The rear cover of a round home robot, 350 mm in diameter, closes the rear half of the skirt from 22 to 108 mm above the floor and the pillar between two side doors, 131 mm wide, up to 464. Measured from the robot's axis and the floor, 3.5 mm screws hold it at x ±135, y 78, height 93.5, driven from below, and at x ±48, y 150, height 352, driven from above. Two steel posts at x ±32, their faces at y 156, have 4 mm holes at heights 165 and 275 to locate it. It carries a rocker switch (19.2 x 13 mm cut-out, height 78), two dock contacts (x ±25, height 51) with an infrared receiver between them, two 40 mm speakers at height 405 and an air sensor at 364 that must sample room air. Water tanks beside the pillar are pulled out by hand. It takes household knocks. 30,000 a year.

I make skirt and pillar one moulding, so no joint crosses the visible face. PC-ABS takes knocks and gives a good white surface. The wall is 3 mm, and the part is drawn straight outward. Only the four screw holes in its lugs lie across that draw; core pins form them, and pull out downward at the skirt and upward at the pillar before the part is ejected.

The dock contacts need a flat face on a round skirt, so an 88 x 54 mm panel is set 7 mm deep at its middle, with its own 3 mm wall behind. Switch, contacts and receiver share it.

Lugs 2.9 mm thick take the screws from below and above, so none shows on the outside. Pegs enter the posts' holes and locate the tall pillar between its screws. Bosses inside carry the speakers and the air sensor behind narrow slots, and a short duct with two windows keeps the sensor's inlet and outlet apart from the air inside. A round notch in each pillar edge, 6 mm deep, gives fingers a hold on the tanks.

The part in FreeCAD (millimetres):

```python
"""Rear shell, built facing -y: the brief's y is -y here. The origin is on the robot's axis, at the floor."""

import math

import FreeCAD as App
import Part
from FreeCAD import Vector

SIDES = 1, -1  # toward +x, toward -x
WALL = 3
DRAFT = 0.6
SMALL, MEDIUM, LARGE = 2.2, 2.9, 3.5  # thread-forming screws
PILOT = {SMALL: 1.75, MEDIUM: 2.3, LARGE: 2.75}
BOSS = {SMALL: 4.8, MEDIUM: 6, LARGE: 7.2}
CLEAR = {SMALL: 2.6, MEDIUM: 3.4, LARGE: 4}
RIB = 1.8
R = 175
R_IN = R - WALL
SKIRT_Z = 22
SILL_Z = 108
SHELL_TOP = 464
RIM_TOP = 470
PILLAR_HALF = 65.6
SIDE_TOWER = 135, 78
POST_X = 32
POST_Y = 156
POST_T = 2
SHELL_PEGS = 165, 275
LUG_SEAT, LUG_T = 93.5, 2.9
PILLAR_LUG, PILLAR_LUG_Z = (48, 150), 352
PANEL_Y, PANEL_W, PANEL_H, PANEL_Z = 168, 88, 54, 65
SWITCH_Z, CONTACT_Z, CONTACT_X = 78, 51, 25
CONTACT_T = 1.2
CONTACT_LEG_W = 6.3
CONTACT_PITCH = 17
RECEIVER_EAR = 9
SPEAKER_X, SPEAKER_Z, SPEAKER_Y, SPEAKER_PITCH = 22, 405, 159, 33
AIR_Z, AIR_Y, AIR_EARS = 364, 162, 30
AIR_DUCT, AIR_GASKET, AIR_WINDOW, AIR_PITCH = (47, 25), (50, 29, 2), (19, 20), 23


def slope(length, angle=DRAFT):
    return abs(length) * math.tan(math.radians(angle))


def rod(d, low, high):
    """A cylinder on the z axis, with its seam toward +y."""
    cylinder = Part.makeCylinder(d / 2, high - low, Vector(0, 0, low))
    return cylinder.rotated(Vector(0, 0, 0), Vector(0, 0, 1), 90)


def peg(d, root, tip, draft=DRAFT):
    """A drafted round post, d across at its tip, which is below its root."""
    return Part.makeCone(d / 2 + slope(tip - root, draft), d / 2, root - tip, Vector(0, 0, root), Vector(0, 0, -1))


def outline(length, width, radius, z):
    """A rounded rectangle at height z."""
    x, y = length / 2 - radius, width / 2 - radius
    centres = [(x, y), (-x, y), (-x, -y), (x, -y)]
    arcs = [Part.makeCircle(radius, Vector(cx, cy, z), Vector(0, 0, 1), 90 * i, 90 * i + 90) for i, (cx, cy) in enumerate(centres)]
    edges = []
    for i, arc in enumerate(arcs):
        following = arcs[(i + 1) % 4]
        edges += [arc, Part.makeLine(arc.Vertexes[-1].Point, following.Vertexes[0].Point)]
    return Part.Wire(edges)


def block(length, width, root, tip, radius=0.0, draft=DRAFT):
    """A drafted block or pocket, length x width at its root."""
    inset = slope(tip - root, draft)
    if radius:
        ends = [outline(length, width, radius, root), outline(length - 2 * inset, width - 2 * inset, radius - inset, tip)]
        return Part.makeLoft(ends, True, True)
    (low, a), (high, b) = sorted([(root, 0), (tip, inset)])
    x, y = length / 2, width / 2
    wedge = Part.makeWedge(a - x, low, a - y, b - y, b - x, x - a, high, y - a, y - b, x - b)
    return wedge.rotated(Vector(0, 0, 0), Vector(1, 0, 0), 90)


def box(x0, x1, y0, y1, z0, z1):
    return Part.makeBox(x1 - x0, y1 - y0, z1 - z0, Vector(x0, y0, z0))


def put(shape, places):
    """Copies of a shape at the places."""
    return [shape.transformed(place.toMatrix()) for place in places]


def pilot_hole(size, mouth, floor, lead=0.3):
    """A drafted hole for a thread-forming screw, with a lead-in chamfer."""
    radius, taper = PILOT[size] / 2, slope((floor - mouth) / 2, 0.5)
    chamfer = Part.makeCone(radius + taper + lead, radius + taper, lead, Vector(0, 0, mouth))
    hole = Part.makeCone(radius + taper, radius - taper, floor - mouth - lead, Vector(0, 0, mouth + lead))
    return hole.fuse(chamfer)


def screw_bosses(size, places, root, top, floor):
    """Bosses from root to top, and their pilot holes down to floor."""
    return put(peg(BOSS[size], root, top), places), put(pilot_hole(size, top, floor), places)


def ahead(x, z):
    """A place whose own z runs outward, toward -y, from the robot's axis."""
    return App.Placement(Vector(x, 0, z), App.Rotation(Vector(1, 0, 0), 90))


def lug_hole(side):
    return rod(CLEAR[LARGE], -30, LUG_SEAT + 5).translated(Vector(side * SIDE_TOWER[0], -SIDE_TOWER[1], 0))


def pillar_hole(side):
    return rod(CLEAR[LARGE], PILLAR_LUG_Z - 2, SHELL_TOP + 50).translated(Vector(side * PILLAR_LUG[0], -PILLAR_LUG[1], 0))


def inner_bosses(size, places, top, root=173):
    """Bosses that point inward from the shell's wall; their pilots end at the wall."""
    bosses, holes = [], []
    for x, z in places:
        wall = math.sqrt(root**2 - x**2)
        boss, hole = screw_bosses(size, [ahead(x, z)], wall, top, wall - 1.3)
        bosses += boss
        holes += hole
    return bosses, holes


def plain_shell():
    fittings = []
    for side in SIDES:
        fittings += put(block(16, LUG_T + 2 * slope(40), SIDE_TOWER[1] + 40, SIDE_TOWER[1] - 8), [ahead(side * SIDE_TOWER[0], LUG_SEAT + LUG_T / 2)])
        fittings += put(block(15, LUG_T + 2 * slope(20), PILLAR_LUG[1] + 20, PILLAR_LUG[1] - 6), [ahead(side * (PILLAR_LUG[0] + 1), PILLAR_LUG_Z + LUG_T / 2)])
        for wide, tip in ((9, POST_Y), (CLEAR[LARGE] - 0.5, POST_Y - POST_T - 1)):  # pegs that find the posts
            fittings += put(block(RIB, wide, R_IN, tip), [ahead(side * POST_X, z) for z in SHELL_PEGS])
        for low, high in ((112, 334), (350, 444)):
            fittings += put(block(RIB, high - low, 168, 155, 0.5, 1), [ahead(side * 56, (low + high) / 2)])
    fittings = fittings[0].multiFuse(fittings[1:]).removeSplitter()
    fittings = fittings.common(rod(2 * R - 3, 0, SHELL_TOP))

    shell = rod(2 * R, SKIRT_Z, SHELL_TOP)
    shell = shell.makeFillet(1.5, [e for e in shell.Edges if e.BoundBox.ZMax < SKIRT_Z + 1])
    shell = shell.cut(rod(2 * R_IN, SKIRT_Z - 5, SHELL_TOP + 5))
    shell = shell.cut(box(-R - 5, R + 5, 0, R + 5, SKIRT_Z - 5, SHELL_TOP + 5))
    shell = shell.cut([box(x, x + 120, -R, 1, SILL_Z, RIM_TOP) for x in (PILLAR_HALF, -PILLAR_HALF - 120)])
    shell = shell.fuse(fittings).removeSplitter()
    return shell.cut([hole(side) for hole in (lug_hole, pillar_hole) for side in SIDES])


SPEAKER_SCREWS = [(side * SPEAKER_X + a * SPEAKER_PITCH / 2, SPEAKER_Z + b * SPEAKER_PITCH / 2) for side in SIDES for a in (1, -1) for b in (1, -1)]
RECEIVER_Y = PANEL_Y - WALL - 5

panel, inside = [ahead(0, PANEL_Z)], PANEL_Y - WALL
legs = [ahead(side * CONTACT_X, CONTACT_Z + k * (CONTACT_PITCH - CONTACT_T) / 2) for side in SIDES for k in SIDES]

backing = put(block(PANEL_W + 5, PANEL_H + 5, R + 1, inside, 8.5, 2), panel)[0]
backing = backing.common(rod(2 * R - 2, 0, SILL_Z))

# leads room air to the sensor's inlet, and its outlet back
duct = put(block(*AIR_DUCT, R, AIR_Y + 0.7 * AIR_GASKET[2], 3), [ahead(0, AIR_Z)])[0]
duct = duct.cut(put(block(AIR_WINDOW[0] + 1, AIR_WINDOW[1] + 1, AIR_Y, R, 1.5), [ahead(side * AIR_PITCH / 2, AIR_Z) for side in SIDES]))
duct = duct.common(rod(2 * R - 2, 0, SHELL_TOP))

shell = plain_shell().fuse([backing, duct]).removeSplitter()
shell = shell.cut(put(block(PANEL_W, PANEL_H, R + 1, PANEL_Y, 6, 2), panel))
shell = shell.cut(put(box(-9.6, 9.6, -6.5, 6.5, 160, 170), [ahead(0, SWITCH_Z)]))  # cut-out of a 21 x 15 rocker switch
shell = shell.cut(put(block(CONTACT_LEG_W - 0.06, CONTACT_T - 0.06, 160, 170, draft=0), legs))
shell = shell.cut(put(block(CONTACT_LEG_W + 1.9, CONTACT_T + 1.9, PANEL_Y, PANEL_Y - 1, draft=44), legs))
shell = shell.cut(put(rod(6.2, 160, 170), [ahead(0, CONTACT_Z)]))
for bosses, holes in (
    screw_bosses(SMALL, [ahead(0, CONTACT_Z + RECEIVER_EAR)], inside + 1, RECEIVER_Y, inside + 0.6),
    inner_bosses(MEDIUM, SPEAKER_SCREWS, SPEAKER_Y),
    inner_bosses(SMALL, [(k * AIR_EARS, AIR_Z) for k in (1, -1)], AIR_Y),
):
    shell = shell.fuse(bosses).cut(holes)
slots = [(side * SPEAKER_X + k * 4.5, SPEAKER_Z, 30 - 4 * abs(k) ** 1.5) for side in SIDES for k in range(-2, 3)] + [(k * 4.5, AIR_Z, 16) for k in range(-4, 5) if k]
shell = shell.cut([put(block(2.2, round(high), R + 0.5, 169, 0.9, 1), [ahead(x, z)])[0] for x, z, high in slots])  # sound and sample air
shell = shell.cut(put(rod(24, 150, 180), [ahead(side * (PILLAR_HALF + 6), 422) for side in SIDES]))  # finger notches for the tanks

result = shell.removeSplitter()
Part.show(result)
```
